The battery hatch of a survey drone needs a removable cover that sheds rain and is light enough to lift off with one hand.

Take the plane of the cover's rim as datum, with its origin at the hatch's centre. The rim rests on a foam seal in an oval recess, which measures 157.6 × 307.7 mm at that level. Inside the recess an upstand of 142 × 292 mm rises 1.4 mm above the plane. The battery below is 91 wide and 206 long, with edges rounded to 5 mm, and its top stands 11.6 mm above the plane.

Four rubber loops hold the cover down with 40 N together. They hook over knobs that stand square to the cover's surface above (±59, ±57), each with a 10 mm foot and an M3 screw and nut. Forty covers a year, in the same black as the hull.

This is a rain cover with a light, steady load, so it is a single dome of PC-ABS, formed in a hollow tool, trimmed flat at the rim and painted. A dome sheds water and gets its stiffness from its curve, so the wall needs no ribs at 1.7 mm.

The rim is 155.7 × 305.7 mm, which leaves about 1 mm to the recess all round. Its inner edge stays some 5 mm clear of the upstand.

The battery's corners decide the height, because an oval dome is low there. At 47 mm in the middle it clears the rounded corners by more than 3 mm.

Four 3.4 mm holes are drilled square to the surface at the knobs' places, so that each knob's foot sits evenly. There are no other openings to seal.

The model, in CadQuery:

```python
"""Canopy."""

from math import cos, radians, sin, sqrt
import cadquery as cq

ARM_Z = 261
HULL_X = 141
HULL_Y = 221
UPPER = ((HULL_X, 65, 1.75), (HULL_Y, 70, 2))
SEAM_H = 50
CREST = 0.6
RECESS = 3.5
RECESS_LEAN = 0.6
GASKET_T, GASKET_SQUEEZE, RIM_PLAY = 3, 0.9, 0.6  # closed-cell foam that takes 25 kPa to squeeze by a third
CANOPY_TOP, CANOPY_C, CANOPY_WALL = 357, 77, 1.7
CANOPY_Z = ARM_Z + SEAM_H - RECESS + GASKET_T - GASKET_SQUEEZE
KNOB_AT = (59, 57)
M3_CLEAR = 3.4


def quarters(x, y):
    return [(x, y), (-x, y), (-x, -y), (x, -y)]


def half_size(profile, h, wall=0):
    """Half the hull's width or length at h from the arms' plane; with wall, that of the room inside."""
    size, close, power = profile
    ways = [radians(a) for a in range(0, 91, 3)]
    return min(size * (1 - ((h + wall * sin(a)) / close) ** power) ** (1 / power) - wall * cos(a) for a in ways)


SEAM_X, SEAM_Y = (half_size(p, SEAM_H) for p in UPPER)
LEDGE_IN = CREST + RECESS_LEAN
RIM_X, RIM_Y = SEAM_X - LEDGE_IN - RIM_PLAY, SEAM_Y - LEDGE_IN - RIM_PLAY
CANOPY_SINK = CANOPY_C - (CANOPY_TOP - CANOPY_Z)  # the dome's centre lies this far under its rim
CANOPY_AXES = tuple(r / sqrt(1 - (CANOPY_SINK / CANOPY_C) ** 2) for r in (RIM_X, RIM_Y)) + (CANOPY_C,)


def dome(wall=0):
    x, y, z = (a - wall for a in CANOPY_AXES)
    ball = cq.Workplane(cq.Plane(origin=(0, 0, 0), xDir=(0, 0, -1), normal=(0, 1, 0))).sphere(1).val()
    stretch = cq.Matrix([[x, 0, 0, 0], [0, y, 0, 0], [0, 0, z, -CANOPY_SINK], [0, 0, 0, 1]])
    return cq.Workplane(obj=ball.transformGeometry(stretch))


def knob_seat(x, y):
    """The point of the canopy over x, y, and its outward normal."""
    a, b, c = CANOPY_AXES
    z = c * sqrt(1 - (x / a) ** 2 - (y / b) ** 2)
    return cq.Vector(x, y, z - CANOPY_SINK), cq.Vector(x / a**2, y / b**2, z / c**2).normalized()


KNOB_SEATS = [knob_seat(*p) for p in quarters(*KNOB_AT)]

canopy = (
    dome()
    .cut(dome(CANOPY_WALL))
    .cut(cq.Workplane("XY").rect(2 * HULL_X, 2 * HULL_Y).extrude(-2 * CANOPY_C))
)
for p, n in KNOB_SEATS:
    hole = cq.Workplane(cq.Plane(origin=p, normal=n)).circle(M3_CLEAR / 2).extrude(2 * CANOPY_WALL, both=True)
    canopy = canopy.cut(hole)

result = canopy
```
